A haptic device's crank overhangs its support on this shaft. From the crank's outer face inward, the shaft carries the 10 mm thick crank, a 1.5 mm shim, a 6 mm wide ball bearing, a 13.4 mm spacer and a second 6 mm bearing, all with 10 mm bores, and must clamp this whole stack without play; the bearings' inner rings are 13.8 mm outside, and a thick 5.3 × 15 mm washer lies on the crank. A hand on the handle can push with 25 N parallel to the shaft at 456 mm from it, and 20 shafts a year are made on a school lathe.

Clamping five pieces calls for a fixed shoulder at one end and a screw at the other. The head is 13.8 mm across, like the inner ring it bears on, so it clears the shield, and is only 1.6 mm thick. The other end is tapped M5 for a screw that pulls on the washer.

The stack is 36.9 mm long and the journal 36.4 mm. The shaft therefore ends 0.5 mm inside the crank, and the washer presses on the crank, not on the shaft.

The hand bends the shaft with 25 × 456 = 11.4 N·m at the bearing beside the crank. There the screw's 4.2 mm drilling leaves about 95 mm³ of section modulus, so the stress is 120 MPa. Quenched and tempered 42CrMo4 takes that easily. Journal, shoulder and thread are turned in one chucking, which keeps the head square to the bearings; the steel is then blackened.

The model, in CadQuery:

```python
"""Pivot shaft. Its screw draws crank, shim, inner rings and spacer against its head.

Z runs inward, toward the head, from the middle of the crank's thickness; the crank's outer face is at z = -5.
"""

import math
import cadquery as cq

LEAD_IN = 0.3
TAP_DRILL = {3: 2.5, 4: 3.3, 5: 4.2, 6: 5}
TAP_DEPTH, DRILL_DEPTH = 13, 16  # blind M4 and M5 holes
PIVOT_BEARING = (10, 22, 6, 25, 1.5, 13.8, 19.4)  # F6900ZZ, 19.4 apart: 600 N at full reach, static rating 1270 N
FLOAT = 0.4  # gap between the support's boss and the flange of the bearing next to the head
BOSS_TOP = 30
PIVOT_RING_TOP = BOSS_TOP + FLOAT + PIVOT_BEARING[4]
SHAFT_HEAD, SHAFT_END = 1.6, -4.5


def turned(*points):
    """A turned piece, from the (radius, z) corners of its half section."""
    return cq.Workplane("XZ").polyline(points).close().revolve(360, (0, 0, 0), (0, 1, 0))


def tapped(d):
    """The room of a blind tapped hole along -z with its drill point; it has its pilot below the thread."""
    r = TAP_DRILL[d] / 2
    return turned(
        (0, 0),
        (d / 2, 0),
        (d / 2, -TAP_DEPTH),
        (r, -TAP_DEPTH),
        (r, -DRILL_DEPTH),
        (0, -DRILL_DEPTH - r * math.tan(math.radians(31))),
    )


def pivot_shaft_section():
    """One journal for the crank and both bearings, and the head."""
    r, head, top = PIVOT_BEARING[0] / 2, PIVOT_BEARING[5] / 2, PIVOT_RING_TOP + SHAFT_HEAD
    return [(r - LEAD_IN, SHAFT_END), (r, SHAFT_END + LEAD_IN), (r, PIVOT_RING_TOP), (head, PIVOT_RING_TOP), (head, top - LEAD_IN), (head - LEAD_IN, top), (0, top)]


shaft = (
    turned((0, SHAFT_END), *pivot_shaft_section())
    .cut(tapped(5).rotate((0, 0, 0), (1, 0, 0), 180).translate((0, 0, SHAFT_END)))
    .faces("<Z")
    .edges(cq.selectors.RadiusNthSelector(0))
    .chamfer(LEAD_IN)
)

result = shaft
```
